Design the former for a 12 V relay coil, 500,000 a year. It also insulates the coil's terminals from mains contacts.
- Datum: the core's axis at the yoke's face. Front is toward the core's head, down toward the plug.
- Core: 7 mm shank; 8.6 mm head, its underside 15.8 mm in front.
- The yoke's arm passes 11 mm above the axis, with a 1.2 mm inner bend radius.
- Winding: 2,250 turns of 0.15 mm wire within 20 mm diameter, 20.4 mm with tape.
- Two terminals, 3 x 0.61 mm, enter 3 mm deep from the sides, 13.2 mm below the axis and 15.3 mm in front. Their shoulders are 6.86 mm from the centre; outside the shoulders they reach 8.4 mm.
- A flat deck lies 16.8 mm below the axis. The coil must not turn.
- Contacts at 250 V AC start 18.7 mm in front, beyond the terminals. Test voltage is 1,500 V AC.
- The coil reaches about 110 °C.

Glass-filled PBT stays stiff at 110 °C and insulates, and one moulding can hold winding, terminals and screen.

The barrel is 9.2 mm across and 13 mm long between the cheeks. That gives (20 − 9.2) / 2 × 13 = 70 mm² for 2,250 × 0.0177 = 40 mm² of copper, a fill of 57%. The 21 mm cheeks stand just proud of the tape. The back one is chamfered, because a square edge would hit the yoke's bend.

The core's head traps the bobbin against the yoke. A foot on the front cheek ends 0.35 mm above the deck, which stops it turning.

A screen 1 mm thick and 24.4 mm wide stands in front of the terminals and reaches 3.8 mm past them on each side. Behind it, blind slots 0.57 mm thick pinch the terminals by 0.04 mm.

Two mould halves form the winding space and the slots, which open sideways. The bore widens toward the front, so its core pin draws out that way.

CAD program (CadQuery, mm):

```python
"""Bobbin. The origin is the core's axis at the yoke's face, with z to the front and x up, away from the plug.

The constants in _X and _Z count from the plug instead: x from the ledge of its base, z from its axis.
The lugs are the coil's terminals."""

import cadquery as cq
from math import cos, radians, sin, tan

DRAFT, ROUND_DRAFT = 0.5, 0.7
PRESS = 0.04
SIDES = (1, -1)  # the plug's pins 1 to 4 lie on +y, 5 to 8 on -y
PIN_CIRCLE = 17.45
DECK_X = 11.2
YOKE_T = 1.9
YOKE_Z = -14.5
POLE_Z = 5.2
COIL_X = 28
CORE_D = 7
CORE_HEAD_H = 1.8
BOBBIN_Z = YOKE_Z + YOKE_T
SHIM_T = 0.2
BOBBIN_L = POLE_Z - SHIM_T - CORE_HEAD_H - BOBBIN_Z
CHEEK_D, BACK_CHEEK, FRONT_CHEEK = 21, 1.1, 1.7
BARREL_D, BORE_D = 9.2, CORE_D + 0.15
FOOT_L = COIL_X - DECK_X - 0.35  # the foot, just over the deck, keeps the bobbin from turning
COIL_L = BOBBIN_L - BACK_CHEEK - FRONT_CHEEK
LUG_X = 14.8
LUG_T = 0.61
LUG_STEM = 3
LUG_SEAT = 3
LUG_LAND = 0.3
LUG_R = 0.6
SCREEN_W, SCREEN_T, SCREEN_X = 24.4, 1, 18.5  # the wall between the lugs and the contacts
PINS = {n: (PIN_CIRCLE / 2 * sin(radians(45 * n - 22.5)), -PIN_CIRCLE / 2 * cos(radians(45 * n - 22.5)))
        for n in range(1, 9)}
LUG_Y = PINS[2][0]
LUG_ROOT = LUG_Y - LUG_T / 2 - LUG_R - LUG_LAND  # the mouths of the lugs' slots
CHEEK_Z = BOBBIN_Z + BOBBIN_L - FRONT_CHEEK
LUG_Z = CHEEK_Z + 0.9

screen = LUG_Z + LUG_T - BOBBIN_Z
draft = CHEEK_D * tan(radians(DRAFT))

# The back cheek is chamfered, to clear the bend of the yoke
bobbin = (
    cq.Workplane("XZ")
    .polyline([
        (0, 0),
        (CHEEK_D / 2 - 0.9, 0),
        (CHEEK_D / 2, 0.35),
        (CHEEK_D / 2, BACK_CHEEK),
        (0, BACK_CHEEK),
    ])
    .close()
    .revolve(360, (0, 0), (0, 1))
)

# The front cheek runs down to the deck, and its screen shields the lugs from the contacts
front_cheek = (
    cq.Workplane("XY", origin=(0, 0, BOBBIN_L - FRONT_CHEEK))
    .circle(CHEEK_D / 2)
    .extrude(FRONT_CHEEK)
)
foot = (
    cq.Workplane("XY", origin=(-FOOT_L, 0, BOBBIN_L - FRONT_CHEEK))
    .box(FOOT_L, CHEEK_D, FRONT_CHEEK, centered=(False, True, False))
)
wall = (
    cq.Workplane("XY", origin=(-FOOT_L, 0, screen))
    .box(SCREEN_X - COIL_X + FOOT_L, SCREEN_W, SCREEN_T, centered=(False, True, False))
)
bobbin = bobbin.union(front_cheek.union(foot).union(wall))

# Behind the screen, rebates and blind slots take the lugs from the sides
for side in SIDES:
    rebate = (
        cq.Workplane("XZ", origin=(SCREEN_X - COIL_X - 1 - FOOT_L / 2, side * LUG_ROOT, screen - FRONT_CHEEK))
        .rect(FOOT_L, 2 * FRONT_CHEEK)
        .workplane(offset=-side * CHEEK_D)
        .rect(FOOT_L + 2 * draft, 2 * FRONT_CHEEK + 2 * draft)
        .loft(ruled=True)
    )
    slot = (
        cq.Workplane("XZ", origin=(LUG_X - COIL_X, side * LUG_ROOT, screen - LUG_T / 2))
        .rect(LUG_STEM, LUG_T - PRESS)
        .extrude(side * LUG_SEAT)
    )
    bobbin = bobbin.cut(rebate).cut(slot)

# Draft on the inner faces, from the parting at y = 0
window = (
    cq.Workplane("YZ")
    .polyline([
        (0, BACK_CHEEK),
        (CHEEK_D, BACK_CHEEK - draft),
        (CHEEK_D, BACK_CHEEK + COIL_L + draft),
        (0, BACK_CHEEK + COIL_L),
        (-CHEEK_D, BACK_CHEEK + COIL_L + draft),
        (-CHEEK_D, BACK_CHEEK - draft),
    ])
    .close()
    .extrude(1.5 * FOOT_L, both=True)
)
barrel = cq.Workplane("XY").circle(BARREL_D / 2).extrude(BOBBIN_L)
bore = cq.Workplane("XY").circle(BORE_D / 2).extrude(BOBBIN_L, taper=-ROUND_DRAFT)

result = bobbin.cut(window).union(barrel).cut(bore)
```
